Fists decide ring fights. This one goes on the outside of a small robot's forearm, gives and takes the blows, and props the robot up when it rises from the floor.

Datum: the middle of the forearm plate's flat outer face, level with the tips of the blades behind it; x across, y up the arm, z outward, in mm.
- M2.5 threads in the plate at (x, y) ±27, 71 and 0, -13.
- The plate ends at y -17.
- Two cable ties, 2.5 wide, cross its face at y 11.5 between x ±17 and ±26, and stand 1 out of it.
- It must reach at least 50 beyond the blades' tips.
- Blow: 12 N at the nose, square to the plate.
- A broad face to push with; a blunt, soft nose. Rubber edge trim for bars 6 to 7 thick is at hand.
- Low weight, since it sits at the arm's end. Four a year.

Broad and light together call for an open paddle: a rim of 6 mm bars, about 119 mm across at its widest, with ribs inside. Its nose lies 83 mm beyond the blades' tips and is rounded for the rubber trim, which the 6 mm bars suit.

A blow at the nose bends it over the plate's end: 12 N x 66 mm = 790 N mm. The middle rib and two diagonals, together 18 mm wide and 6 mm thick, carry that at about 7 MPa, without counting the rim.

Across the plate lies a shield. It is a 1.6 mm web on the outer side only, so there is 4.4 mm of room beneath for the cable ties. The three screw heads sit in shallow seats.

PETG, printed on its outer face: the web lies on the bed, and the bars bend along their layers. A broken one is simply printed again.

CAD program (build123d, mm):

```python
"""Striker. An open paddle on the outside of the forearm plate, which it touches at z = 0."""

from build123d import *

M2_5 = 2.9
BAR = 6
STRIKER_EDGE = [(17, -83, 24), (49, -33, 60), (63, 20, 160), (54, 77, 3)]  # corners of the right half: x, y, radius
STRIKER_SCREWS = [(-27, 71), (27, 71), (0, -13)]
STRIKER_WEB, STRIKER_SEAT = 1.6, 0.8


def outline(points):
    """A face through corners (x, y) or (x, y, radius)."""
    with BuildSketch() as shape:
        area = sum(a[0] * b[1] - a[1] * b[0] for a, b in zip(points, [*points[1:], points[0]]))
        Polygon(*[p[:2] for p in points][:: 1 if area > 0 else -1], align=None)
        for p in points:
            if len(p) > 2:
                fillet(shape.vertices().sort_by_distance((*p[:2], 0))[0], p[2])
    return shape.sketch


def both_sides(half):
    """The corners of a right half, bottom to top, followed by their mirror images."""
    return [*half, *[(-p[0], *p[1:]) for p in reversed(half) if p[0]]]


def strip(a, b, width):
    """A bar from a to b."""
    across = (Vector(b) - Vector(a)).normalized().rotate(Axis.Z, 90) * (width / 2)
    return outline([tuple(p)[:2] for p in (Vector(a) - across, Vector(b) - across, Vector(b) + across, Vector(a) + across)])


def bore(plane, spots, diameter, depth, lead_in=0.0):
    """Holes into the part being built, from a plane whose normal points out of it."""
    with Locations(plane), Locations(*spots):
        Cylinder(diameter / 2, depth, align=(Align.CENTER, Align.CENTER, Align.MAX), mode=Mode.SUBTRACT)
        if lead_in:
            Cone(diameter / 2, diameter / 2 + lead_in, lead_in, align=(Align.CENTER, Align.CENTER, Align.MAX), mode=Mode.SUBTRACT)


edge = outline(both_sides(STRIKER_EDGE))
top, nose = STRIKER_EDGE[-1][1], STRIKER_EDGE[0][1]
shield = [(8, -22), (36, -2), (60, 20), (60, 25)]
with BuildPart() as striker:
    with BuildSketch():
        add(edge)
        offset(amount=-BAR, mode=Mode.SUBTRACT)
        add(strip((-60, top - 5.5), (60, top - 5.5), 10))
        add(outline(both_sides(shield)))
        add(strip((0, -20), (0, nose), BAR + 2))
        for s in (1, -1):
            add(strip((s * 4, -16), (s * 26, -66), BAR - 1))
        add(edge, mode=Mode.INTERSECT)
    extrude(amount=BAR)
    for face in (striker.faces().sort_by(Axis.Z)[k] for k in (0, -1)):
        chamfer(striker.edges().filter_by(lambda e, rim=face.outer_wire(): rim.distance_to(e.center()) < 1e-4), 1)
    with BuildSketch():  # the shield is a thin web between its ribs, which leaves room for the ties
        for s in (1, -1):
            add(outline([(s * 4, -15, 2), (s * 8, -17.5, 2), (s * 34, 1, 2), (s * 54, 21, 1), (s * 4, 21, 2)]))
    extrude(amount=BAR - STRIKER_WEB, mode=Mode.SUBTRACT)
    bore(Plane.XY.offset(BAR), STRIKER_SCREWS, M2_5, BAR)
    bore(Plane.XY.offset(BAR), STRIKER_SCREWS, 5.4, STRIKER_SEAT)

result = striker.part
```
